- Datum: the outer face of a cast-iron clevis on a robot's link arm. Depths run inward.
- The pin joins a balancing cylinder's eye to the clevis.
- Outer ear: depth 0 to 50. Gap for the eye: 50 to 101.4. Inner boss beyond that. One blind bore of Ø50.06 runs through all three, 147 deep.
- The eye's roller bearing is Ø50 bore, 45 wide, centred in the gap.
- Round the bore, the outer face is machined to Ø92 and has four M8 threads on Ø72 at 45°.
- Pull across the pin: up to 84 kN in fast moves, never above 110 kN.
- The cylinder comes off for service, so the pin must go in and out by hand tools without scoring.
- 60 a year.

The pin is loaded in the middle and held on both sides. Taking the supports at the middle of each bore, 98 mm apart, 84 kN bends it with about 1.6 kNm. A Ø50 section then sees about 130 MPa, and 170 MPa at 110 kN.

A tough core with a hard skin suits both the bending and the repeated sliding through bearing and bores. So it is turned from 16MnCr5, case-hardened, and ground on the Ø50.

The shank is 145 long. It ends 2 mm short of the bore's floor and reaches 43.6 mm into the inner boss. A long chamfer at the tip finds the bearing and the second bore.

A head of Ø90 × 12 sits on the machined face. Four M8 screws through Ø9 holes keep the pin from turning or creeping out, so no retainer is needed at the blind end.

The bore is blind, so nothing can drive the pin from behind, and a plain head, flat on the face, would give hand tools no hold. So the head has two M10 threads right through, on the Ø72 at 0° and 180°, between the Ø9 holes. They are kept soft in hardening. Once the link arm is propped, the cylinder slung and its pressure let down, two screws there press the head off the face, and the pin is drawn out by hand. Without the cylinder's pull only the motor's brake holds the arm, and without the pin the cylinder's end drops.

CAD program (build123d, mm):

```python
"""Lever pin. The clevis's outer face is at z = 0, under the head, and the shank points to -z; LEVER_FACE is that face's place on the link arm."""

import math
from typing import NamedTuple
from build123d import *

def facing_y(y, x=0, z=0, way=1):
    return Plane((x, y, z), x_dir=(1, 0, 0), z_dir=(0, way, 0))


def facing_z(z, x=0, y=0, way=1):
    return Plane((x, y, z), x_dir=(1, 0, 0), z_dir=(0, 0, way))


def polar(radius, angle, about=(0, 0)):
    return about[0] + radius * math.cos(math.radians(angle)), about[1] + radius * math.sin(math.radians(angle))


def circle_of(count, diameter, start=0, about=(0, 0)):
    return [polar(diameter / 2, start + 360 * k / count, about) for k in range(count)]


COARSE = {4: 0.7, 5: 0.8, 6: 1, 8: 1.25, 10: 1.5, 12: 1.75, 16: 2, 20: 2.5}
DRILL_POINT = 118


class Holes(NamedTuple):
    """Holes that go into a face. The depth of a tapped hole is that of its thread."""
    at: Plane
    spots: list
    d: float
    depth: float
    kind: str = "drill"  # or "tap", "ream"
    blind: bool = False
    counterbore: tuple = ()  # diameter, depth
    fine: float = 0

    @property
    def pitch(self):
        return self.fine or COARSE[self.d]

    @property
    def drill_depth(self):
        return self.depth + (3 * self.pitch if self.kind == "tap" and self.blind else 0)

    def places(self, lift=0):
        return [self.at.location * Pos(x, y, lift) for x, y in self.spots]


def taps(at, spots, d, depth, blind=True, fine=0):
    return Holes(at, spots, d, depth, "tap", blind, (), fine)


CLEARANCE = {4: 4.5, 5: 5.5, 6: 6.6, 8: 9, 10: 11, 12: 13.5, 16: 17.5, 20: 22}
BALANCER_Y = -420
ROLLER_2310, EYE_WASHER = (50, 110, 45), (50, 62, 3)  # bore, outside, width
EYE_GAP = ROLLER_2310[2] + 2 * EYE_WASHER[2] + 0.4
PIN_D = 50
PIN_LENGTH = 145
PIN_HEAD_D = 90
PIN_HEAD_T = 12
EAR_Y = BALANCER_Y - EYE_GAP / 2
EAR_T = 50
LEVER_PIN = (-20, 220)
LEVER_FACE = facing_y(EAR_Y - EAR_T, *LEVER_PIN, -1)
LEVER_TAPS = taps(LEVER_FACE, circle_of(4, 72, 45), 8, 16)
PIN_HOLES = Holes(facing_z(PIN_HEAD_T), LEVER_TAPS.spots, CLEARANCE[8], PIN_HEAD_T)
PIN_TAPS = taps(facing_z(PIN_HEAD_T), circle_of(2, 72), 10, PIN_HEAD_T, False)  # for two screws that press the head off the clevis; kept soft in hardening


def outline(points):
    """A face through corners (x, y), or (x, y, radius) where they are rounded."""
    turns = []
    for before, p, after in zip(points[-1:] + points[:-1], points, points[1:] + points[:1]):
        c = Vector(p[:2])
        if len(p) == 2:
            turns.append([c])
            continue
        a, b = ((Vector(q[:2]) - c).normalized() for q in (before, after))
        half = math.radians(a.get_angle(b)) / 2
        turns.append([c + a * p[2] / math.tan(half), c + (a + b).normalized() * (p[2] / math.sin(half) - p[2]), c + b * p[2] / math.tan(half)])
    edges = []
    for turn, following in zip(turns, turns[1:] + turns[:1]):
        edges += [Edge.make_three_point_arc(*turn)] if len(turn) == 3 else []
        edges.append(Edge.make_line(turn[-1], following[0]))
    return Face(Wire(edges))


def turned(profile, at=Plane.XY, mode=Mode.ADD):
    """Revolves corners (radius, height) about the normal of at."""
    half = Plane(at.origin, x_dir=at.x_dir, z_dir=-at.y_dir)
    return revolve(half * outline(profile), Axis(at.origin, at.z_dir), mode=mode)


def drilled(*patterns):
    """Cuts hole patterns; a blind hole ends in the drill's point."""
    drills = []
    for h in patterns:
        r, mouth = h.d / 2, h.counterbore[0] / 2 if h.counterbore else h.d / 2
        profile = [(0, 1), (mouth, 1)] + ([(mouth, -h.counterbore[1]), (r, -h.counterbore[1])] if h.counterbore else [])
        core = r - h.pitch / 2 if h.kind == "tap" else r
        if h.blind:
            profile += [(r, -h.depth), (core, -h.depth)] if core < r else []
            profile += [(core, -h.drill_depth), (0, -h.drill_depth - core / math.tan(math.radians(DRILL_POINT / 2)))]
        else:
            profile += [(r, -h.depth - 1), (0, -h.depth - 1)]
        drill = Solid.revolve(Plane.XZ * outline(profile), 360, Axis.Z)
        drills += [place * drill for place in h.places()]
    add(drills, mode=Mode.SUBTRACT)


def lever_pin_profile():
    r, head = PIN_D / 2, PIN_HEAD_D / 2
    return [(0, -PIN_LENGTH), (r - 1, -PIN_LENGTH), (r, 3 - PIN_LENGTH), (r, 0), (head, 0), (head, PIN_HEAD_T - 2), (head - 2, PIN_HEAD_T), (0, PIN_HEAD_T)]


with BuildPart() as pin:
    turned(lever_pin_profile())
    drilled(PIN_HOLES, PIN_TAPS)

result = pin.part
```
